Closes the back of a 1600 mm wide printer cabinet and carries a drop-down service hatch.

- Datum: middle of the panel's lower edge, on its outer face.
- Frame: rear face 22 mm in, sides at x = ±797. The side panels' inner faces are at ±798.5.
- M5 threads 42 mm in from the outer face. Below, facing down: x = 0 and ±560. Above, facing up: x = ±140 and ±420. Their seats are 1281 mm apart. None of these screws may show on the face.
- Lift plates on the frame's top, x = ±485 to ±645, reach to 38 mm from the panel's outer face. Castor pads under the frame begin at x = ±705. The flanges must end short of both.
- Hatch opening: 1044 mm wide, z = 949.5 to 1269.5.
- Two hatch hinges, 6 N m each: M6 screws at x = ±382 and ±418, z = 931.5. Their threads are in bosses 12 mm across and 19.5 mm long, welded to the panel's inner face and screwed to the chamber's back wall from inside.
- Mains gland M20 at (736.8, 184.5), network socket M20 at (690, 184.5), aerial with a 1/4 inch thread at (690, 254.5).
- Removable for service; 150 a year.

With its fixing screws kept off the face, the panel must hook round the frame and be held from above and below. I fold it from 1.5 mm DC01, with every opening laser-cut first.

The top and bottom flanges are 52 mm deep, which puts the screw line at 42 mm with 10 mm of sheet beyond it. The outside height is 1284 mm: the 1281 mm between the seats plus two thicknesses. The side flanges are 45 mm deep and lap the frame's sides by 23 mm, behind the side panels.

The weak place is above the hatch, where only 14.5 mm of face remains, and 10.5 mm at the reliefs beside the top flange. The top flange turns that strip into an angle, and its four screws tie it to the frame. The flange is 940 mm long, to stop 15 mm short of the lift plates, and ends inside the opening's width. The last 52 mm of the strip at each end therefore stays flat. Reliefs of 2 mm at each flange end keep the bends from tearing the sheet.

The hinge holes are 6.6 mm, for M6 screws into threads behind.

The part in OpenSCAD (millimetres):

```openscad
// Back panel.

$fn = 96;
eps = 0.01;

WIDTH = 1600;
DEPTH = 1400;
SIDE = WIDTH / 2;
BACK = DEPTH / 2;
T = 1.5;
RELIEF = 2;     // beside a flange
BEND_LEG = 10;  // how far a flange's bend runs into the wall
SEAM = 4;
POST_LAP = 45;
BACK_LIP = 52;
BACK_TOP_X = 470;
BACK_BOTTOM_X = 630;
BOSS_L = 15;
// clearance holes, ISO 273 medium
CLEAR_M5 = 5.5;
CLEAR_M6 = 6.6;
CASTOR_H = 77;
CASTOR_PAD = [80, 30, 15];
TUBE = 40;
FRAME_X = SIDE - 2 * T;
FRAME_Y = 678;
FRAME_TOP = 1358;
BASE_Z = CASTOR_H + CASTOR_PAD[2];
TUBE_Y = FRAME_Y - TUBE / 2;
INNER_X = FRAME_X - TUBE;
SKIN_Z0 = BASE_Z - BOSS_L - T;
SKIN_Z1 = FRAME_TOP + T;
SKIN_H = SKIN_Z1 - SKIN_Z0;
BACK_SCREWS_LOW = [-560, 0, 560];
BACK_SCREWS_TOP = [-420, -140, 140, 420];
HATCH_W = 1040;
HATCH_Z = 1025;
HATCH_H = 316;
HATCH_HINGE_X = 400;
TORQUE_HOLES = [36, 36];
CORD_D = 8.4;
GLAND_D = 20;
INLET_Z = 260;
CORD_CLAMP_T = 1;
CORD_AT = [INNER_X - BOSS_L - CORD_CLAMP_T - CORD_D / 2, INLET_Z];
NETWORK_AT = [690, INLET_Z];
AERIAL_AT = [690, 330];

HATCH_SCREW_XS = [for (s = [-1, 1], i = [-1, 1]) s * HATCH_HINGE_X + i * TORQUE_HOLES[1] / 2];
HATCH_SCREW_Z = HATCH_Z - TORQUE_HOLES[0] / 2;

function way(a, b) = (b - a) / norm(b - a);
function left(w) = [-w.y, w.x];

// One side of the sheet's bends, at radius r about their centres.
function bends(path, r, t) = [
    for (i = [1 : len(path) - 2])
        let (a = way(path[i - 1], path[i]), b = way(path[i], path[i + 1]),
             centre = path[i] + 2 * t * (b - a))
        for (k = [0 : $fn / 4])
            centre + r * (a * sin(k * 360 / $fn) - b * cos(k * 360 / $fn))
];

// Sheet with square bends to the left, which lies on the left of the path.
module fold(path, t = T) {
    n = len(path) - 1;
    far = bends(path, t, t);
    polygon(concat(
        [path[0]],
        bends(path, 2 * t, t),
        [path[n], path[n] + t * left(way(path[n - 1], path[n]))],
        [for (i = [len(far) - 1 : -1 : 0]) far[i]],
        [path[0] + t * left(way(path[0], path[1]))]
    ));
}

// Extrudes a (y, z) profile along X, centred on x = 0.
module along_x(length) {
    translate([-length / 2, 0, 0])
        rotate([90, 0, 90])
            linear_extrude(length)
                children();
}

// Room for a flange's bend in the wall's edge, with a relief at each end.
module relief(half_width, z) {
    translate([0, 0, z])
        cube([2 * (half_width + RELIEF), 4 * T + 2, 4 * T + 2], center = true);
}

// A hole through a sheet that lies on z = 0.
module drill(d) {
    translate([0, 0, -eps])
        cylinder(d = d, h = T + 2 * eps);
}

// A hole through the wall, at a height above the floor.
module drill_wall(d, x, z) {
    translate([x, 0, z - SKIN_Z0])
        rotate([90, 0, 0])
            drill(d);
}

module sheet() {
    difference() {
        linear_extrude(SKIN_H)
            fold([[SIDE - T, -POST_LAP], [SIDE - T, 0], [T - SIDE, 0], [T - SIDE, -POST_LAP]]);
        relief(BACK_BOTTOM_X, 0);
        relief(BACK_TOP_X, SKIN_H);
    }
    along_x(2 * BACK_BOTTOM_X)
        fold([[-BACK_LIP, 0], [0, 0], [0, BEND_LEG]]);
    along_x(2 * BACK_TOP_X)
        fold([[0, SKIN_H - BEND_LEG], [0, SKIN_H], [-BACK_LIP, SKIN_H]]);
}

difference() {
    sheet();

    // hatch opening
    translate([-(HATCH_W + SEAM) / 2, -T - eps, HATCH_Z - SKIN_Z0])
        cube([HATCH_W + SEAM, T + 2 * eps, HATCH_H + SEAM]);

    // screws into the frame
    for (x = BACK_SCREWS_LOW)
        translate([x, TUBE_Y - BACK, 0])
            drill(CLEAR_M5);
    for (x = BACK_SCREWS_TOP)
        translate([x, TUBE_Y - BACK, SKIN_H - T])
            drill(CLEAR_M5);

    // hatch hinges
    for (x = HATCH_SCREW_XS)
        drill_wall(CLEAR_M6, x, HATCH_SCREW_Z);

    // cord, network and aerial
    for (p = [CORD_AT, NETWORK_AT])
        drill_wall(GLAND_D + 0.3, p[0], p[1]);
    drill_wall(CLEAR_M6, AERIAL_AT[0], AERIAL_AT[1]);
}
```
